The front and rear walls of a robot's body shell are 360 mm wide, in 1.21 mm steel, with a bare upper edge. Each needs a stiffener inside, so that the edge stays straight under the deck. One design serves both walls; 1,000 a year.

- Load: a 75 N push at the middle of the edge.
- The deck begins 1 mm above the wall's edge and must not be lifted.
- On the rear wall, the side panels' flanges cover the inner face beyond 164 mm from the middle.
- Also on the rear wall, a hatch frame reaches up to 21 mm below the edge.
- The part is fixed to the wall for good and coated with the shell. No fastening may show outside.

A push bends the edge inward, so the stiffener needs depth across the wall. An angle gives that with one bend: one leg lies on the wall for spot welds, and the other stands 16 mm into the body.

The angle's ends are held only by the wall, so the span is the wall's 360 mm. Over this, 75 N at the middle gives 75 × 360/4 = 6,750 N mm. An angle of 16 x 16 mm in 1.21 mm steel has a section modulus of about 80 mm³, so it sees 84 N/mm² and bends about 0.4 mm, without counting the wall's help.

The length of 320 mm leaves 4 mm to the side flanges at each end. With its top 2 mm below the wall's edge, the 16 mm leg ends 3 mm above the hatch frame. The sheet is the shell's own DC01, so it welds and coats like the rest. It has no holes and no left or right hand.

The part in FreeCAD (millimetres):

```python
"""Rim angle. z = 0 is its top, 2 mm below the wall's edge; y = 0 lies on the wall's inner face."""

import math

import FreeCAD as App
import Part
from FreeCAD import Vector

SKIN = 1.21
RIM_ANGLE = 320
RIM_LEG = 16

t = SKIN
x = -RIM_ANGLE / 2


def bend_arc(r):
    """A quarter arc of the bend, from the upright leg to the flat one."""
    d = r * math.sqrt(0.5)
    return Part.Arc(
        Vector(x, 2 * t - r, -2 * t),
        Vector(x, 2 * t - d, -2 * t + d),
        Vector(x, 2 * t, -2 * t + r),
    ).toShape()


# The section of the bent sheet, with an inside radius of t
section = Part.Face(Part.Wire([
    Part.makeLine(Vector(x, 0, -RIM_LEG), Vector(x, 0, -2 * t)),
    bend_arc(2 * t),
    Part.makeLine(Vector(x, 2 * t, 0), Vector(x, RIM_LEG, 0)),
    Part.makeLine(Vector(x, RIM_LEG, 0), Vector(x, RIM_LEG, -t)),
    Part.makeLine(Vector(x, RIM_LEG, -t), Vector(x, 2 * t, -t)),
    bend_arc(t),
    Part.makeLine(Vector(x, t, -2 * t), Vector(x, t, -RIM_LEG)),
    Part.makeLine(Vector(x, t, -RIM_LEG), Vector(x, 0, -RIM_LEG)),
]))

result = section.extrude(Vector(RIM_ANGLE, 0, 0))
Part.show(result)
```
